The main circuit board of a floor-cleaning robot lies under a deck with openings for keys and a sensor. Drips and dust can fall through. A cover is needed over the board.

Datum: the middle of the board's rear edge, on its top face.
- The board is 1.6 mm thick. It is 144 mm wide for the first 43 mm forwards, then steps in to 104 mm and narrows to 96 mm at its front edge, 70 mm forwards.
- Free holes of 2.5 mm lie 42 mm forwards, 44 mm to either side, and 5 mm forwards, 20 mm to the left.
- Cables leave over all edges, up to 6 mm above the board.
- The deck is 11.4 mm above the board.
- It carries only itself, and goes on by hand after the board is screwed down.

Between cables that reach 6 mm and a deck at 11.4 mm there is room for a thin roof and little else.

The roof is 1.6 mm thick, with its underside 9.4 mm above the board, so 0.4 mm stays free under the deck. It follows the board's outline, 3 mm outside it all round. A rim 2 mm deep stiffens it and makes water drip off instead of creeping inward; its edge still clears the highest cable by 1.4 mm. On a roof flush with the board, the rim would stand over the board's outer 1.6 mm, and what drips off it would land where the cables leave. With the overhang, even the rim's inner face lies 1.4 mm past the board, so drips fall clear of it. The nearest part at that height is the keys' own board, 4.5 mm behind the rear edge, so 1.5 mm stays free there.

Three legs, 4.2 mm thick, stand on the board. Each ends in a peg 0.08 mm larger than its hole, which presses in and needs no screw. Pegs with square ends wouldn't start in their holes by hand, so a 0.5 mm chamfer narrows each tip to 1.6 mm. The pegs pass 0.8 mm through the board, so the grip stays whole.

Polypropylene takes up hardly any water and is soft enough for the pegs to squeeze in. It is injection moulded, with roof, rim and legs all drawn one way.

CAD program (CadQuery, mm):

```python
"""Board shield. A translucent roof that keeps drips and dust off the main board.

The origin is on the floor under the robot's middle; the brief's datum lies at (0, -70, 60.6). Forwards is -y, left is +x and up is +z.
"""

import math
import cadquery as cq

DRAFT = 1
RIB = 1.4
PRESS = 0.08
BOARD_Z = 59
BOARD_T = 1.6
ROOF_OUTLINE = [(-75, -67), (-75, -116), (-54.6, -116), (-50.6, -143), (50.6, -143), (54.6, -116), (75, -116), (75, -67)]  # 3 mm past the board all round
PEG_CHAMFER = 0.5
SHIELD_Z, SHIELD_T, SHIELD_LEGS, SHIELD_PEG = 70, 1.6, [(44, -112), (-44, -112), (20, -75)], 2.5
RIM_H = 2


def level(z):
    return cq.Workplane("XY", origin=(0, 0, z))


def rim_opening(*corners):
    """The space inside the rim, widest at the rim's lower edge."""
    inset = RIB + 0.2 - RIM_H * math.tan(math.radians(DRAFT))
    return level(SHIELD_Z - RIM_H).polyline(corners).close().offset2D(-inset).extrude(RIM_H, taper=DRAFT)


roof_plan = cq.Sketch().polygon(ROOF_OUTLINE + ROOF_OUTLINE[:1]).vertices().fillet(2)

roof = level(SHIELD_Z).placeSketch(roof_plan).extrude(SHIELD_T, taper=DRAFT)

# The opening is a wide rear part and a front part whose slanted sides run on into it
rim = (
    level(SHIELD_Z)
    .placeSketch(roof_plan)
    .extrude(-RIM_H, taper=DRAFT)
    .cut(
        rim_opening((-75, -67), (-75, -116), (75, -116), (75, -67)).union(
            rim_opening((-58.6, -89), (-50.6, -143), (50.6, -143), (58.6, -89))
        )
    )
)

legs = (
    level(SHIELD_Z)
    .pushPoints(SHIELD_LEGS)
    .circle(4.2 / 2)
    .extrude(-(SHIELD_Z - BOARD_Z - BOARD_T), taper=DRAFT)
)

pegs = (
    level(BOARD_Z - 0.8)
    .pushPoints(SHIELD_LEGS)
    .circle((SHIELD_PEG + PRESS) / 2)
    .extrude(BOARD_T + 0.8)
    .faces("<Z")
    .edges()
    .chamfer(PEG_CHAMFER)  # starts the pegs in their holes
)

result = roof.union(rim).union(legs).union(pegs)
```
